A sun gear links the two planetary stages of a vehicle's wheel drive. 72 are needed a year.

z runs along the axis from the inboard face of the first carrier, in mm.
- The carrier drives it through a 13 mm hexagonal hole from z 0 to 4, as a press fit.
- It meshes with three 27-tooth planets, module 1, 20 degrees, on a 22.5 radius, from z 5.6 to 13.6. The stage ratio is 5:1 with a fixed 72-tooth ring.
- Thrust washers, 6 x 12, stand at z -0.1 and 13.7.
- A 6 mm hardened pin on the axis reaches in from the outboard end to z 6.2 and centres it. A 5.9 mm pilot enters from the other end to z 1.9.
- Peak torque 17.5 N m, both ways, at up to 700 rpm.
- Grease lubrication.

The ratio and the ring fix 18 teeth. Each of the three meshes carries 17.5 / 0.009 / 3 = 648 N, about 260 MPa at the tooth root over 8 mm. That calls for a hard tooth on a tough core, so I hob it in 16MnCr5 and case-harden the teeth.

The hexagon is cut on the same piece. Its corners are turned down to 14.8 mm, inside the 15.5 root circle, so the hob can run out over it and no relief groove is needed. It is 0.03 over size for the press fit.

The whole gear is 13.5 long, which leaves 0.1 mm of play at the inboard washer and 0.2 at the outboard one. One bore, ground to 6.05 right through, runs on the pin and clears the pilot. Tooth tips are chamfered 0.6 at both ends to lead the planets into mesh.

CAD program (CadQuery, mm):

```python
"""Second sun. Its hexagon is pressed into the first carrier; it runs on a pin in the axle's end, between two thrust washers."""

import math
import cadquery as cq

EDGE = 0.3
BULKHEAD = (55, 57)
MODULE = 1
SUN = 18
GEAR_WIDTHS = (6, 8)
BACKLASH = 0.06
TOOTH_EDGE = 0.6
CARRIER_T = 4
SUN_HEX = 13
PIN_D, PIN_HEAD, THRUST_WASHER, END_PLAY, GEAR_PLAY = 6, (13, 1), (6.1, 12, 0.5), 0.1, 0.5  # each planet runs between the hard head of its pin and a hard washer
PIN_FREE = [wide + 2 * END_PLAY + THRUST_WASHER[2] for wide in GEAR_WIDTHS]
CARRIER_Z = round(BULKHEAD[1] + GEAR_PLAY + PIN_HEAD[1] + PIN_FREE[0], 1)
RING_END = round(CARRIER_Z + CARRIER_T + GEAR_PLAY + PIN_HEAD[1] + PIN_FREE[1], 1)
SUN_L = round(RING_END - CARRIER_Z - THRUST_WASHER[2] - 2 * END_PLAY, 1)
SUN_BORE = PIN_D + 0.05
PRESS = 0.03


def polar(radius, angle):
    return radius * math.cos(math.radians(angle)), radius * math.sin(math.radians(angle))


def turned(section):
    """Revolves a section of (radius, z) points about z."""
    return cq.Workplane("XZ").polyline(section).close().revolve(360, (0, 0, 0), (0, 1, 0))


def flank(teeth, thick, radius):
    """Half the angle that a 20 degree involute tooth takes at a radius; thick is its width on the pitch circle."""
    pitch = MODULE * teeth / 2
    roll = lambda r: math.acos(min(pitch * math.cos(math.radians(20)) / r, 1))
    involute = lambda r: math.tan(roll(r)) - roll(r)
    return math.degrees(thick / 2 / pitch + involute(pitch) - involute(radius))


def gear_outline(plane, teeth, root, tip, thick):
    """A spur gear with a tooth on +x; root and tip are diameters."""
    low = MODULE * teeth * math.cos(math.radians(20)) / 2
    middle = (low + tip / 2) / 2
    foot, waist, top = [flank(teeth, thick, r) for r in (low, middle, tip / 2)]
    gear = plane.moveTo(*polar(root / 2, -foot))
    for k in range(teeth):
        a = 360 * k / teeth
        if k:
            gear = gear.lineTo(*polar(root / 2, a - foot))
        gear = (
            gear.lineTo(*polar(low, a - foot))
            .threePointArc(polar(middle, a - waist), polar(tip / 2, a - top))
            .lineTo(*polar(tip / 2, a + top))
            .threePointArc(polar(middle, a + waist), polar(low, a + foot))
            .lineTo(*polar(root / 2, a + foot))
        )
    return gear.close()


def spur(teeth):
    return teeth, MODULE * (teeth - 2.5), MODULE * (teeth + 2), MODULE * math.pi / 2 - BACKLASH


def tip_section(teeth, low, high):
    """The rim of a gear's blank; its chamfers lead the teeth into mesh."""
    tip = spur(teeth)[2] / 2
    return [(tip - TOOTH_EDGE, low), (tip, low + TOOTH_EDGE), (tip, high - TOOTH_EDGE), (tip - TOOTH_EDGE, high)]


def bore_section(bore, low, high):
    """A gear's bore, with a lead-in at each end."""
    mouth = bore / 2 + EDGE
    return [(mouth, high), (bore / 2, high - EDGE), (bore / 2, low + EDGE), (mouth, low)]


def hob(teeth, low, high):
    """The gaps that a hob cuts; the turned blank gives the tips and their chamfers."""
    _, root, tip, thick = spur(teeth)
    blank = cq.Workplane("XY", origin=(0, 0, low)).circle(tip / 2 + 1)
    return gear_outline(blank, teeth, root, tip + 0.2, thick).extrude(high - low)


def second_sun_section():
    stub = SUN_HEX / 2 + 0.9
    return [(stub - 1.2, 0), (stub, 1.2), (stub, CARRIER_T), *tip_section(SUN, CARRIER_T, SUN_L), *bore_section(SUN_BORE, 0, SUN_L)]


hexagon = (
    cq.Workplane("XY")
    .circle(SUN_HEX)
    .polygon(6, (SUN_HEX + PRESS) / math.cos(math.radians(30)))
    .extrude(CARRIER_T)
)

result = turned(second_sun_section()).cut(hob(SUN, CARRIER_T, SUN_L)).cut(hexagon)
```
